If someone removes the outside stop screw of a pneumatic slide, its pistons must not hit the metal bearing noses. This part sits on each nose and takes that blow; in normal running nothing touches it.

- Nose: recess 15 mm across and 1.5 mm deep, with an undercut 15.8 mm across and 0.8 mm wide at its floor.
- A 10 mm rod slides through the middle and must not rub.
- In normal running the soft outside stop acts when the piston assembly is 3 mm from the nose's end face. Keep at least 1.5 mm of that free.
- Static load: 236 N each at 10 bar.
- It is fitted by hand, without glue, into greased, dry-air surroundings.
- 8,000 a year.

A soft ring that snaps in needs neither glue nor screws, so I mould it in TPU, which squeezes through the recess and springs out again behind its edge.

It is 15 mm across and 2.5 mm thick. In a 1.5 mm recess it stands 1 mm proud, so the piston meets it before the metal nose, and 2 mm stays free for the give of the outside stop. The 11 mm bore keeps 0.5 mm off the rod all round.

A bead at the back, 0.4 mm high and 0.7 mm thick, locks into the 0.8 mm undercut. The front edges have 0.3 mm chamfers. That leaves π/4 x (14.4² − 11.6²) = 57 mm² of face, so 236 N presses on it with about 4 MPa.

The part in CadQuery (millimetres):

```python
"""Bumper. The back, with the bead, lies at z = 0."""

import cadquery as cq

BEAD = 0.4
BEAD_T = 0.7
EDGE = 0.3  # chamfer of the front edges
BUMPER_D, BUMPER_BORE, BUMPER_T = 15, 11, 2.5  # 2 beyond the end of the stroke

bead = cq.Workplane("XY").circle(BUMPER_D / 2 + BEAD).extrude(BEAD_T)

bumper = (
    cq.Workplane("XY")
    .circle(BUMPER_D / 2)
    .extrude(BUMPER_T)
    .union(bead)
    .faces(">Z")
    .workplane(origin=(0, 0, BUMPER_T))
    .hole(BUMPER_BORE)
    .faces(">Z")
    .edges()
    .chamfer(EDGE)
)

result = bumper
```
